An outdoor resistor cabinet draws its cooling air up through its floor, which also ties the side walls together.

Datum: centre of the top face, x right, y rear.
- Side walls stand 909.4 mm apart; front and rear corner flanges 845.4 mm apart inside.
- Twelve M12 carriage bolts enter 34 mm below the top face: front and rear at x ±419; each side at y ±350, -130 and 245. Their 12.2 mm square necks reach 1.2 mm past the wall. Washers are 29 mm.
- Two 102 mm rails lie underneath at y -130 and 245. They carry a 60 kg resistor bank through M10 bolts at x ±379.2.
- An M10 insulator bolt at (335, -310), over a 62 x 48 mm backing plate, and an M25 gland at (267, -310) need closed sheet.
- Open area at least 0.28 m²; no 12.5 mm probe may enter.
- Outdoors; 300 a year.

The floor has to pass air freely, stop a 12.5 mm probe and still join the walls. Galvanised sheet of 2.28 mm, turret-punched and folded down on four sides, does this in one piece.

The 407 slots are 76 x 10 mm. Each opens 738 mm², so together they give 0.30 m². The webs between them are 4 mm, wider than the sheet is thick, so they can be punched cleanly. The sheet is levelled before folding, since so much punching distorts it.

No slots lie over the two rails, where the bank's bolts clamp the sheet, nor at the front right, where the insulator and gland sit.

The flanges are 51 mm deep, so a 29 mm washer centred 34 mm down seats fully. Their holes are 20 mm: a 12.2 mm square neck measures 17.3 mm across its corners and would jam in a plain M12 hole. From front to rear the pan is 843.9 mm, which leaves 1.5 mm of play between the corner flanges.

The model, in FreeCAD:

```python
"""Floor screen. Built flanges up, so its x runs against the product's."""

import FreeCAD as App
import Part
from FreeCAD import Vector

HEAVY = 2.28
BEND_R = 2.5
SEAM = 0.2
RELIEF = 0.5
CLEAR = {3: 3.2, 6: 7, 10: 11, 12: 13.5}  # hole for each bolt size
HEX = {6: (10, 4, 5.2), 10: (16, 6.4, 8.4), 12: (18, 7.5, 10.8)}  # flats, head, nut
WASHER = {6: (6.4, 12, 1.6), 10: (10.5, 20, 2), 12: (13, 24, 2.5)}
THIN_NUT = 5
MICA_T = 1
WIDTH = 914
DEPTH = 850
FLANGE = 76
EDGE = FLANGE / 2
CORNER_X = WIDTH / 2 - EDGE
BOLT_Z = 220
SIDE_BOLT_Y = 350
FLOOR_Z, FLOOR_LIP = 254, 51
NEST, NECK_HOLE = 1.5, 20  # play of one folded pan in another; a hole that clears a carriage bolt's neck
FLOOR_L, FLOOR_W = WIDTH - 2 * HEAVY, DEPTH - 2 * HEAVY - NEST
SLOT, SLOT_PITCH = (76, 10), (80, 14)
SLOT_FIELDS = [((0, 353), (11, 8)), ((0, 57.5), (11, 19)), ((0, -210), (11, 4)), ((200, -315), (6, 11))]
RAIL_YS = (-130, 245)
CORE_L = 576
TURNS = 75
LEAD = 7
BAND_LAND = 8
EAR_W = 20
BAND_Z = (TURNS / 2 - 1) * LEAD
LINK_Z = BAND_Z + BAND_LAND + EAR_W / 2
END_L = 34
ROD_SPRING = (2.5, 16, 37, 26)  # 275 N cold, 170 N when the hot rod has outgrown the ceramics by 3.6
STACK = CORE_L / 2 + END_L + MICA_T + WASHER[10][2]
TAKE_UP = 6  # free thread behind the spring's nut, for a core's length as fired
FRAME_X = STACK + (HEX[10][2] + ROD_SPRING[3] + 2 * THIN_NUT + TAKE_UP) / 2
FRAME_FOOT = 29
POST_X = FRAME_X + FRAME_FOOT
BANK_X = FRAME_X - HEX[10][2] - STACK
BLOCK_BORE_X = 68
BLOCK_TAP_X = 45
GROUND_X, GROUND_Y, GLAND_HOLE = BANK_X + LINK_Z + BLOCK_TAP_X, -310, 25.3  # gland hole M25


def round_block(length, width, height, z, r):
    """A block standing on z, centred in x and y, with its bottom edges rounded."""
    block = Part.makeBox(length, width, height, Vector(-length / 2, -width / 2, z))
    return block.makeFillet(r, [e for e in block.Edges if e.CenterOfMass.z < z + 0.01])


def pan(length, width, depth, t):
    """A sheet with all its edges folded up, and relieved corners."""
    outside = round_block(length, width, depth, 0, BEND_R + t)
    inside = round_block(length - 2 * t, width - 2 * t, depth, t, BEND_R)
    seam, relief = 2 * (t + SEAM), 2 * (t + BEND_R + RELIEF)
    corners = []
    for x in (-length / 2, length / 2):
        for y in (-width / 2, width / 2):
            corners.append(Part.makeBox(seam, seam, 2 * depth + 2, Vector(x - seam / 2, y - seam / 2, -depth - 1)))
            corners.append(Part.makeBox(relief, relief, relief, Vector(x - relief / 2, y - relief / 2, -relief / 2)))
    return outside.cut(inside).cut(corners)


def slot(length, width):
    """A cutter for one slot along x, through the floor."""
    r, z = width / 2, -HEAVY
    a = length / 2 - r
    wire = Part.Wire([
        Part.LineSegment(Vector(-a, -r, z), Vector(a, -r, z)).toShape(),
        Part.Arc(Vector(a, -r, z), Vector(a + r, 0, z), Vector(a, r, z)).toShape(),
        Part.LineSegment(Vector(a, r, z), Vector(-a, r, z)).toShape(),
        Part.Arc(Vector(-a, r, z), Vector(-a - r, 0, z), Vector(-a, -r, z)).toShape(),
    ])
    return Part.Face(wire).extrude(Vector(0, 0, 3 * HEAVY))


POSTS = [(x, y) for y in RAIL_YS for x in (-POST_X, POST_X)] + [(GROUND_X, GROUND_Y)]

cutters = []
one_slot = slot(*SLOT)
for (mid_x, mid_y), (columns, rows) in SLOT_FIELDS:
    for i in range(columns):
        for j in range(rows):
            x = mid_x + (i - (columns - 1) / 2) * SLOT_PITCH[0]
            y = mid_y + (j - (rows - 1) / 2) * SLOT_PITCH[1]
            cutters.append(one_slot.translated(Vector(x, y, 0)))
for x, y in POSTS:
    cutters.append(Part.makeCylinder(CLEAR[10] / 2, 3 * HEAVY, Vector(-x, y, -HEAVY)))
cutters.append(Part.makeCylinder(GLAND_HOLE / 2, 3 * HEAVY, Vector(BLOCK_BORE_X - GROUND_X, GROUND_Y, -HEAVY)))

neck_holes = []
for x in (-CORNER_X, CORNER_X):
    start = Vector(x, -WIDTH, FLOOR_Z - BOLT_Z)
    neck_holes.append(Part.makeCylinder(NECK_HOLE / 2, 2 * WIDTH, start, Vector(0, 1, 0)))
for y in (-SIDE_BOLT_Y, *RAIL_YS, SIDE_BOLT_Y):
    start = Vector(-WIDTH, y, FLOOR_Z - BOLT_Z)
    neck_holes.append(Part.makeCylinder(NECK_HOLE / 2, 2 * WIDTH, start, Vector(1, 0, 0)))

result = pan(FLOOR_L, FLOOR_W, FLOOR_LIP, HEAVY).cut(neck_holes).cut(cutters)
Part.show(result)
```
